Switches outside an air cylinder sense a ring magnet that travels with the piston. This part carries the magnet and passes the piston's load to the rod. The datum is the piston's front face.

- Magnet: bonded ferrite, 15 x 8 x 4 mm, brittle, lying against the piston.
- Rod: an M4 stud through the centre, then a 5.96 mm shoulder that must bear at 6 mm. The stud's thread clamps the stack.
- A rubber bumper, 11 mm across, lies on the side away from the piston and presses with up to 121 N at the end of the stroke.
- Cylinder bore 16 mm; nothing here may rub on it.
- The magnet's field must reach the switches.
- 3,000 a year.

The clamp force must not go through the brittle magnet. A hub 7.9 mm across therefore passes through the ring and is 4.2 mm long, 0.2 mm more than the magnet. The piston tightens against the hub, and the magnet stays loose by that amount.

A flange 1.8 mm thick brings the length to the 6 mm that the rod's shoulder needs. At 15.8 mm across it covers the magnet, backs the whole bumper and clears the bore by 0.1 mm all round. The centre hole is 4.1 mm for the M4 stud.

Aluminium 6061 is not magnetic, so it leaves the field free to reach the switches. The part is turned and drilled from bar, then faced at the back. The hub's end and the rim of the bumper face are broken by 0.3 mm.

CAD program (CadQuery, mm):

```python
"""Magnet holder."""

import cadquery as cq

EDGE = 0.3  # broken edge
PISTON_D = 15.8
MAGNET_L = 4
HUB_L = MAGNET_L + 0.2  # the piston tightens on the hub, not on the magnet
HOLDER_FLANGE, HOLDER_HUB, HOLDER_HOLE = 1.8, 7.9, 4.1


hole, hub, rim, top = HOLDER_HOLE / 2, HOLDER_HUB / 2, PISTON_D / 2, HUB_L + HOLDER_FLANGE
holder = (
    cq.Workplane("XZ")
    .polyline([(hole, 0), (hub - EDGE, 0), (hub, EDGE), (hub, HUB_L), (rim, HUB_L),
               (rim, top - EDGE), (rim - EDGE, top), (hole, top)])
    .close()
    .revolve(360, (0, 0, 0), (0, 1, 0))
)

result = holder
```
